One pin is to serve ten joints in a pallet truck's lifting linkage, 2,000 a year.

- Every joint is a clevis of two cheeks, each 12.7 mm thick with a 20 mm bore, 56.8 mm over their outer faces. Between them sits an eye or ball 25 to 25.4 mm wide, in a gap of 31.4 mm.
- Worst joint: a rod end with 41 kN at the rated load, and about 60 kN when the relief valve opens.
- In most other joints a dry bush turns on the pin at every lift.
- The pin must not turn in its cheeks.
- A shim pack, about 1.5 mm thick, lies outside the far cheek, under whatever keeps the pin in.
- Some pins go in through a 30 mm opening, from one side only.
- It must come out again for service.

Bending decides. The force on one cheek acts about 16 mm from that on the ball, so 60 kN bends the pin with 30 kN x 15.8 mm = 474 N m. At 20 mm diameter that is 604 MPa. Structural steel would stay bent; quenched and tempered 42CrMo4 holds to about 750.

I turn the pin from bar, then induction-harden and grind it, since bushes run on it. The shank is 19.96 mm, so it slides through the bores. Only the first 12 mm under the head are 20.04 mm: they press into one cheek and stop the pin from turning.

The 25 mm head passes the 30 mm opening. At the other end a groove takes a standard circlip. It begins 58.5 mm from the head: the clevis, the shim pack and 0.2 mm of play. With the clip off, a drift pushes the pin out.

CAD program (FreeCAD, mm):

```python
"""Link pin. A headed pin with a groove for a DIN 471 circlip. Origin: under the head."""

import FreeCAD as App
import Part
from FreeCAD import Vector

LIGHT = 4.76
WALL = 6.35
BOGIE_T = 7.94
PLATE = 9.53
LUG = 12.7
EYE = 25.4
SIDE_PLAY = 0.5
PIN_PLAY = 0.04
WIDE_PACK, NARROW_PACK = 2.5, 1.5  # shim packs, made up on assembly from none to twice this: between two weldments, and across one welded clevis
FORK_W = 170
BEAM_SPAN = FORK_W - 2 * LIGHT
BEAM_GAP = BEAM_SPAN - 2 * PLATE
ROLLER_W = 70
SHIM = 2
GAP = EYE + 2 * (WIDE_PACK + SIDE_PLAY)  # inside every clevis
CLEVIS = GAP + 2 * LUG
BOGIE_SPAN = ROLLER_W + 2 * SHIM + 2 * BOGIE_T + 0.2
CHEEK_SPAN = 131
TUBE_W = 50
TILLER_SPAN = TUBE_W + 2 * WALL
CIRCLIPS = {8: (7.6, 0.8, 3.2, 1.5, 1.2, 2.4, 1.8), 16: (15.2, 1, 3.7, 2.2, 1.7, 3.4, 3.3), 20: (19, 1.2, 4, 2.6, 2, 4, 3.6), 22: (21, 1.2, 4.2, 2.8, 2, 4, 3.8), 25: (23.9, 1.2, 4.4, 3, 2, 4, 4.2)}
PIN_HEAD, PIN_HEAD_H, PIN_END, PIN_FLOAT, PIN_PRESS, CHAMFER = 5, 3, 2, 0.2, 0.04, 0.5
CAST_FLOAT, CAST_PINS = 0.8, ("Rod pin", "Bogie pin")  # room under the circlip of pins across the roller arm, whose cheeks lie 0.7 wider or narrower as cast
PINS = {  # diameter, grip, and the length of the press seat under the head that keeps it from turning
    "Link pin": (20, CLEVIS, 12), "Rocker pin": (22, BEAM_SPAN, 9), "Arm pin": (22, BEAM_SPAN, 9), "Rod pin": (20, CHEEK_SPAN, 12), "Bogie pin": (20, CHEEK_SPAN, 0),
    "Roller axle": (20, BOGIE_SPAN, 7.5), "Tiller pin": (16, TILLER_SPAN, 6), "Tiller stop pin": (8, TILLER_SPAN, 0), "Strut pin": (8, TUBE_W, 0),
}
SHIMMED = {  # pins through welded cheeks: the width between them and the pack that lies against each; a narrow pack lies under the circlip
    "Link pin": (GAP, WIDE_PACK), "Rocker pin": (BEAM_GAP, WIDE_PACK), "Arm pin": (BEAM_GAP, NARROW_PACK),
}


def turned(*corners):
    """Half a section (radius, z), ready to revolve about z."""
    points = [Vector(u, 0, v) for u, v in corners]
    return Part.Face(Part.makePolygon(points + points[:1]))


def disc(d, z0, z1):
    return Part.makeCylinder(d / 2, z1 - z0, Vector(0, 0, z0))


def pin_sizes(name):
    """Shank radius, head radius, groove radius, and the depths under the head of the groove's walls and of the end."""
    d, grip, _ = PINS[name]
    groove, thick = CIRCLIPS[d][:2]
    start = grip + NARROW_PACK * (name in SHIMMED) + (CAST_FLOAT if name in CAST_PINS else PIN_FLOAT)
    return (d - PIN_PLAY) / 2, (d + PIN_HEAD) / 2, groove / 2, start, start + thick + 0.1, start + thick + 0.1 + PIN_END


name = "Link pin"

r, head, groove, start, stop, end = pin_sizes(name)
d, _, seat = PINS[name]
pin = turned((0, PIN_HEAD_H), (head - CHAMFER, PIN_HEAD_H), (head, PIN_HEAD_H - CHAMFER), (head, 0), (r, 0), (r, -start), (groove, -start), (groove, -stop),
             (r, -stop), (r, CHAMFER - end), (r - CHAMFER, -end), (0, -end)).revolve(Vector(0, 0, 0), Vector(0, 0, 1), 360)
if seat:
    pin = pin.fuse(disc(d + PIN_PRESS, -seat, 0)).removeSplitter()

result = pin
Part.show(result)
```
